Two micro servos drive a drawing linkage from a cradle that tips up and down. This plate is the cradle's top. Only one is made.

Axes: u points to the linkage, y along the cradle, both from the hinge's middle.

- Servos hang below with their ears against the plate. Body 22.3 x 11.8 mm, ear holes M2, 27.6 mm apart, shaft 5.2 mm off the body's middle.
- Shafts at u 0, y -21.6 and 5.0, with the bodies lying along y and pointing away from each other.
- Stall torque of each servo: 0.18 N m. Weight: 13 g.
- Three uprights of 3 mm sheet stand below at y -47.3, -8.3 and 47.3. Each has two tabs, 3 x 3 mm, at u ±6.5, and a captive nut for an M3 screw from above at u 0.
- A third servo lifts the cradle, so weight counts.

Shaft spacing sets the drawing's accuracy, and a laser holds it without any marking out. The tabs are 3 mm long, so 3 mm MDF lets them end flush with the top, and the plate weighs about 6 g.

Each servo gets a window of 23 x 13 mm and two 2.2 mm holes. At stall the ears pull with 180 / 27.6 = 6.5 N per screw, across the plate's face. The weak place is the web between window and screw hole, only 1.2 mm wide. The ear covers it and the clamped screw carries the load by friction, but the screws must not be overtightened.

The uprights' tabs go into 3.2 mm square holes, with a 3.2 mm screw hole midway between them, so each upright is located by its tabs and held by a single screw. At 104 mm long, the plate keeps 3.1 mm of sheet outside the end tabs. It is 30 mm wide, from u -11 to 19.

The part in CadQuery (millimetres):

```python
"""Servo plate."""

import cadquery as cq

SHEET = 3
PLAY = 0.2  # in tab holes and pivots
M3_HOLE = 3.2
M2_HOLE = 2.2
WASHER = 0.5
WALL_Y = 51
SERVO_OFFSET = 5.2  # from the shaft to the middle of the case
EAR_HOLES = 27.6
SERVO_WINDOW = (23, 13)
PLATE_U = (-11, 19)
PLATE_LENGTH = 104
CHEEK_Y = WALL_Y - SHEET - WASHER - PLAY
CHEEK_TAB_U = 6.5
PAIR_Y, SHOULDER_GAP = -8.3, 26.6
SIDES = (-1, 1)
SHOULDERS = [(0, PAIR_Y + side * SHOULDER_GAP / 2) for side in SIDES]
EAR_HOLES_X = [SERVO_OFFSET + side * EAR_HOLES / 2 for side in SIDES]
CHEEKS_Y = (-CHEEK_Y, PAIR_Y, CHEEK_Y)


def servo_seat():
    """Window and screw holes for a servo whose shaft stands at the origin."""
    return (
        cq.Workplane("XY")
        .moveTo(SERVO_OFFSET, 0)
        .rect(*SERVO_WINDOW)
        .pushPoints([(x, 0) for x in EAR_HOLES_X])
        .circle(M2_HOLE / 2)
        .extrude(SHEET)
    )


plate = (
    cq.Workplane("XY")
    .box(PLATE_U[1] - PLATE_U[0], PLATE_LENGTH, SHEET, centered=(False, True, False))
    .translate((PLATE_U[0], 0, 0))
    .faces(">Z")
    .workplane(origin=(0, 0, 0))
    .pushPoints([(side * CHEEK_TAB_U, y) for y in CHEEKS_Y for side in SIDES])
    .rect(SHEET + PLAY, SHEET + PLAY)
    .cutThruAll()
    .faces(">Z")
    .workplane(origin=(0, 0, 0))
    .pushPoints([(0, y) for y in CHEEKS_Y])
    .hole(M3_HOLE)
)
for (x, y), side in zip(SHOULDERS, SIDES):
    plate = plate.cut(servo_seat().rotate((0, 0, 0), (0, 0, 1), side * 90).translate((x, y, 0)))

result = plate
```
